- Closes the underside of a bench air gauge and lets used air and coolant out. 40 a year.
- Datum: middle of the plate's underside, x to the right, y to the rear, mm.
- Housing above: 140 deep, with side lips 169.6 apart that reach 6.7 down. M4 threads at (±77.5, ±62); 3.1 holes for locating pins at (-81, -40) and (81, 30). An 11.5 wide slot opens in the middle of its front wall.
- A drain tube, 27.8 outside and 24 inside, comes down at (0, -18). Its lower end must be held sideways.
- Three vents blow straight down at x = -28, -10 and 8, y = 50.5.
- Four adhesive feet, 12 across and 3 high, go underneath.
- The gauge weighs 2.9 kg and is pressed with up to 70 N. Coolant runs out here.

The plate has to locate, drain and carry about 98 N on four feet, so stiffness is no problem. It is milled from 6061 and anodised against coolant.

It is 169.4 wide, which leaves 0.1 to each lip, and a 0.8 chamfer round the upper edge leads it in. At 7.5 thick, it takes counterbores 4.2 deep that hide the M4 heads and still leaves 3.3 under them. Two 3 mm dowels are pressed 4 deep into the upper face, at the uneven places, so the plate fits one way only.

The tube stands in a socket 28 across and 2.5 deep; a 24 hole carries on through at the tube's own bore. The three vents get 10 mm holes, wide enough for the air to pass without hitting the plate. An 11.5 wide notch, 20 long, continues the housing's front slot.

The model, in OpenSCAD:

```openscad
// Base plate. Origin: the middle of the underside.

$fn = 96;
eps = 0.01;

DRILL_ANGLE = 118;
LEAD_IN = 0.3;  // chamfer at hole mouths
M4_CLEAR = 4.5;
M4_CBORE = 8;
M4_CBORE_DEPTH = 4.2;
DOWEL_IN = 4;
DOWEL_PRESS = 2.98;
DOWEL_PILOT = 2.8;
DOWEL_DRILL_DEPTH = 5.6;
WIDTH = 172;
DEPTH = 140;
BASE_T = 7.5;
WALL = 8;
LIP_T = 1.2;
BASE_W = WIDTH - 2 * LIP_T - 0.2;
BASE_CHAMFER = 0.8;
SCREW_PITCH_X = 155;
SCREW_PITCH_Y = 124;
SLOT_W = 11.5;
NOTCH_L = 20;
RING_Y = -18;
CORNERS = [for (c = [[-1, -1], [1, -1], [1, 1], [-1, 1]])
    [c[0] * SCREW_PITCH_X / 2, c[1] * SCREW_PITCH_Y / 2]];
BOX_DOWELS = [[-(WIDTH - WALL) / 2 + 1, -40], [(WIDTH - WALL) / 2 - 1, 30]];  // uneven, so the plate goes on one way only
DRAIN_D = 28;
DRAIN_BORE = 24;
DRAIN_SOCKET = 2.5;
MANIFOLD_BACK = 18;
MANIFOLD_X = -23;
MANIFOLD_Y = DEPTH / 2 - WALL - MANIFOLD_BACK;
BRIDGE_X = [-9, 9, 27];
SENSOR_PORTS = 8;
REFERENCE_X = [for (x = BRIDGE_X) x + SENSOR_PORTS / 2];
BLEED_Y = 6.5;
EXHAUST_D = 10;

function point_length(d) = d / 2 / tan(DRILL_ANGLE / 2);

// Holes go down from z = 0.
module flat_hole(d, depth, lead_in = 0) {
    translate([0, 0, -depth])
        cylinder(h = depth + eps, d = d);
    if (lead_in > 0)
        translate([0, 0, -lead_in])
            cylinder(h = lead_in + eps, r1 = d / 2, r2 = d / 2 + lead_in + eps);
}

// A blind hole; its depth runs to the drill's tip.
module drilled_hole(d, depth) {
    rotate_extrude()
        polygon([
            [0, -depth],
            [d / 2, -depth + point_length(d)],
            [d / 2, eps],
            [0, eps]
        ]);
}

module dowel_seat(pilot_depth = DOWEL_DRILL_DEPTH) {
    flat_hole(DOWEL_PRESS, DOWEL_IN, LEAD_IN);
    drilled_hole(DOWEL_PILOT, pilot_depth);
}

// A screw hole with its head sunk into the underside.
module counterbore_hole() {
    translate([0, 0, -eps]) {
        cylinder(h = BASE_T + 2 * eps, d = M4_CLEAR);
        cylinder(h = M4_CBORE_DEPTH + eps, d = M4_CBORE);
    }
}

module blank() {
    hull() {
        translate([-BASE_W / 2, -DEPTH / 2, 0])
            cube([BASE_W, DEPTH, BASE_T - BASE_CHAMFER]);
        translate([-BASE_W / 2 + BASE_CHAMFER, -DEPTH / 2 + BASE_CHAMFER, 0])
            cube([BASE_W - 2 * BASE_CHAMFER, DEPTH - 2 * BASE_CHAMFER, BASE_T]);
    }
}

module notch() {
    translate([0, -DEPTH / 2, -eps])
        linear_extrude(BASE_T + 2 * eps)
            hull()
                for (s = [-1, 1])
                    translate([0, s * (NOTCH_L - SLOT_W / 2)])
                        circle(d = SLOT_W);
}

EXHAUSTS = [for (x = REFERENCE_X) [MANIFOLD_X + x, MANIFOLD_Y + BLEED_Y]];

difference() {
    blank();
    notch();
    for (p = CORNERS)
        translate(p) counterbore_hole();
    for (p = BOX_DOWELS)
        translate([p[0], p[1], BASE_T]) dowel_seat();
    translate([0, RING_Y, BASE_T]) {  // outlet of the drain tube
        flat_hole(DRAIN_D, DRAIN_SOCKET, LEAD_IN);
        flat_hole(DRAIN_BORE, BASE_T + eps);
    }
    for (p = EXHAUSTS)
        translate([p[0], p[1], BASE_T]) flat_hole(EXHAUST_D, BASE_T + eps, LEAD_IN);
}
```
